- Holds a small spot lamp on the sloping front of a machine cover, so that it lights the work below.
- Datum: the middle of the front's lower edge; s runs up the slope, and "out" is square to it.
- Lamp: 12 g, 14 mm in diameter, 34 mm long. It has an M6 stud 7 mm long at its upper end, held by a 3 mm nut. Its axis lies parallel to the slope, 12 mm out, with the shoulder at s = 50.
- Two M3 threads in the front, at s = 62, 6 mm either side of the middle.
- A window in the front ends at s = 48, and the front folds back at s = 72.
- An operator's hand may knock the lamp's lower end with 20 N.
- Dry room, 360 pieces a year.

The lamp hangs parallel to the surface it is fixed to, so its seat must stand square to that surface. One bend gives this: a foot on the cover and a ledge sticking out 20 mm, both 22 mm wide.

I cut it from 2.5 mm DC01. With the 3 mm nut that uses 5.5 mm of the 7 mm stud. A 20 N knock at the lamp's lower end puts 20 × 34 = 680 N mm into the ledge. Beside the 6.6 mm lamp hole, 15.4 mm of width remains, so the stress is 680 / 16 = 42 MPa.

The foot runs from s = 50 to 67, between window and fold. Its two 3.4 mm holes sit far enough from the bend to stay round. The holes are drilled and the piece is blackened.

CAD program (FreeCAD, mm):

```python
"""Lamp bracket."""

import math

import FreeCAD as App
import Part
from FreeCAD import Vector

COVER_T = 2.5
LAMP_S = 50
LAMP_OUT = 12
LAMP_BRACKET_W = 22
LAMP_SCREW_S = 62
LAMP_SCREW_X = 6
AFT = Vector(0, 1, 0)
UP = Vector(0, 0, 1)
SIDES = (-1, 1)
CLEAR = {3: 3.4, 4: 4.5, 5: 5.5, 6: 6.6, 8: 9, 12: 13.5}


def holes(spots, way, d, depth):
    return [Part.makeCylinder(d / 2, depth, Vector(*spot), way) for spot in spots]


def bent(x, start, end, top, t):
    """The section of an L-shaped sheet, bent on an inside radius of t."""

    def at(y, z):
        return Vector(x, y, z)

    def middle(radius):
        d = radius * math.sqrt(0.5)
        return at(start + 2 * t - d, 2 * t - d)

    return Part.Face(Part.Wire([
        Part.LineSegment(at(start, top), at(start, 2 * t)).toShape(),
        Part.Arc(at(start, 2 * t), middle(2 * t), at(start + 2 * t, 0)).toShape(),
        Part.LineSegment(at(start + 2 * t, 0), at(end, 0)).toShape(),
        Part.LineSegment(at(end, 0), at(end, t)).toShape(),
        Part.LineSegment(at(end, t), at(start + 2 * t, t)).toShape(),
        Part.Arc(at(start + 2 * t, t), middle(t), at(start + t, 2 * t)).toShape(),
        Part.LineSegment(at(start + t, 2 * t), at(start + t, top)).toShape(),
        Part.LineSegment(at(start + t, top), at(start, top)).toShape(),
    ]))


LAMP_SCREWS = [(s * LAMP_SCREW_X, LAMP_SCREW_S) for s in SIDES]

section = bent(-LAMP_BRACKET_W / 2, LAMP_S, LAMP_SCREW_S + 5, LAMP_OUT + 8, COVER_T)
part = section.extrude(Vector(LAMP_BRACKET_W, 0, 0))
part = part.cut(holes([(*p, 0) for p in LAMP_SCREWS], UP, CLEAR[3], COVER_T))
part = part.cut(holes([(0, LAMP_S, LAMP_OUT)], AFT, CLEAR[6], COVER_T))

result = part
Part.show(result)
```
